We need the cap that closes the top of the heater's coil and clamps it to its leg. Datum: the coil's axis, at the top end of its sleeve.

- Sleeve: 140 outside, 134 bore, top at 0. It stands on a 3 mm silicone seal, squeezed to 2.4 mm. The coil's own top is at -4. The cap holds both down.
- Leg: 70 × 70, passes through and ends in a pole face at +10.
- M4 threads in two staves at x = ±42.5, y = 0, from -5 down.
- A 70 wide steel yoke slides in from -x at level +10 and stops with its end at x = +37.5.
- The yoke's rails, at |y| = 35 to 46, pass over at +24.

The leg carries alternating flux, so the cap must not conduct. It gets warm from the winding and is knocked by rings on a sling. 400 a year.

A metal cap would be a shorted turn round the leg, so I mill it from GPO-3 glass-mat laminate, which insulates and stands the winding's heat, and paint it.

A 133.5 mm spigot, 4 mm deep, centres the sleeve with 0.25 mm a side and reaches the coil's top, so two screws clamp both: the coil hard, the sleeve against its soft seal. The rim is 19 mm high, 5 mm under the rails.

The yoke needs a way in, so a 76 mm wide pocket opens toward -x, with 3 mm a side. It ends at x = 50, 12.5 mm past the yoke's end. Its floor is at 8 mm, which leaves the pole 2 mm proud: the yoke touches steel, never the cap. Both M4 heads are countersunk in that floor, out of the yoke's way.

The opening for the leg is 71 mm square. A milling cutter can't leave sharp corners, so each has a round relief for the leg's edge.

The model, in build123d:

```python
"""Coil cap. The yoke's end runs into its pocket, where the pole stands 2 mm proud. The yoke's rails pass 5 mm over the rim."""

from build123d import *

ON_PLANE = (Align.CENTER, Align.CENTER, Align.MIN)
UNDER_PLANE = (Align.CENTER, Align.CENTER, Align.MAX)
CLEARANCE = {3: 3.4, 4: 4.5, 5: 5.5, 6: 6.6, 8: 9}
COUNTERSINK = 2.24  # ISO 10642 head, in diameters
LEG = 70
SLEEVE_D = 140
CAP_H = 19
CAP_EDGE = 0.8
CAP_FLOOR, CAP_SPIGOT, CAP_POCKET_W, CAP_POCKET_END, CAP_POCKET_R = 8, 4, 76, 50, 10.5
FLANGE_D = 133.5
CAP_SCREW_R = 42.5


def cap_pocket():
    return plan(-SLEEVE_D / 2 - 8, CAP_POCKET_END, -CAP_POCKET_W / 2, CAP_POCKET_W / 2, CAP_POCKET_R)


def leg_opening():
    """A routed square with reliefs for the leg's corners."""
    with BuildSketch() as opening:
        Rectangle(LEG + 1, LEG + 1)
        with GridLocations(LEG - 3, LEG - 3, 2, 2):
            Circle(3.2)
    return opening.sketch


def plan(x0, x1, y0, y1, radius=3):
    with BuildSketch() as sketch:
        with Locations(((x0 + x1) / 2, (y0 + y1) / 2)):
            RectangleRounded(abs(x1 - x0), abs(y1 - y0), radius)
    return sketch.sketch


with BuildPart() as cap:
    Cylinder(SLEEVE_D / 2, CAP_H, align=ON_PLANE)
    Cylinder(FLANGE_D / 2, CAP_SPIGOT, align=UNDER_PLANE)
    rims = cap.edges().filter_by(GeomType.CIRCLE).sort_by(Axis.Z)
    chamfer([rims[0], rims[-1]], CAP_EDGE)
    extrude(Pos(0, 0, CAP_FLOOR) * cap_pocket(), amount=CAP_H, mode=Mode.SUBTRACT)
    with Locations((0, 0, CAP_FLOOR)), PolarLocations(CAP_SCREW_R, 2):
        CounterSinkHole(CLEARANCE[4] / 2, 4 * COUNTERSINK / 2, counter_sink_angle=90)
    extrude(leg_opening(), amount=CAP_H, both=True, mode=Mode.SUBTRACT)

result = cap.part
```
